Two of these connect the ends of a relay coil's core to a rocking armature, one at each end.

- Datum: armature pivot, x along the coil, y away from it.
- Core: axis at y = -9.7, 4 mm in diameter. Its shoulder is at x = 12.5, with a 3 mm tenon beyond, to be riveted over.
- Armature: two plates 10 mm wide and 3 mm apart, ends at x = 9.5. They rock 4.4 degrees each way about y = 0 and must land on the yoke's two faces.
- The armature's plastic body extends to x = 7.5.
- Relay case: inside walls at x = 18.5 and y = -15.
- An actuating arm passes above, down to y = 1.9.
- Short magnetising pulses of 20 ms; dry air.
- Stock strip gauges. 400,000 a year.

An L of low-carbon steel leads the flux from core to armature in one piece. It is pierced, bent once and parted in a progressive die, then nickel plated.

The 1.52 mm gauge and 10 mm width give 15.2 mm², more than the core's 12.6 mm², so the yoke doesn't throttle the core. The gauge also fits the armature: 1.52 mm between plates 3 mm apart leaves the 0.74 mm each side that sets the 4.4 degree swing.

The pole is centred on y = 0 and ends at x = 8. It overlaps the plate ends by 1.5 mm and stays about 0.5 mm off the plastic body. The knee has a 1 mm inside radius.

The long leg lies against the core's shoulder at x = 12.5, with a 3 mm hole for the tenon. It runs on to y = -14.3, which leaves 3.1 mm of steel beyond the hole for riveting.

CAD program (OpenSCAD, mm):

```openscad
// Yoke.

$fn = 96;

COIL_Y = -9.7;
COIL_L = 20.2;
CHEEK_T = 2.4;
TENON_D = 3;
YOKE_T = 1.52;
YOKE_R = 1;
YOKE_TAIL = 4.6;
STEEL_W = 10;
POLE_X = 8;
BOBBIN_HALF = COIL_L / 2 + CHEEK_T;

x = BOBBIN_HALF;
y = YOKE_T / 2;
tail = COIL_Y - YOKE_TAIL;

function arc(centre, r, from, to, steps = $fn / 4) =
    [for (i = [0:steps])
        let (a = from + (to - from) * i / steps)
        centre + r * [cos(a), sin(a)]];

module section() {
    bend = [x - YOKE_R, -y - YOKE_R];  // shared centre of the inner and outer bend
    polygon(concat(
        [[x, tail], [x + YOKE_T, tail]],
        arc(bend, YOKE_R + YOKE_T, 0, 90),
        [[POLE_X, y], [POLE_X, -y]],
        arc(bend, YOKE_R, 90, 0)
    ));
}

module yoke() {
    difference() {
        linear_extrude(height = STEEL_W, center = true)
            section();
        translate([x, COIL_Y, 0])
            rotate([0, 90, 0])
                cylinder(d = TENON_D, h = 4 * YOKE_T, center = true);
    }
}

yoke();
```
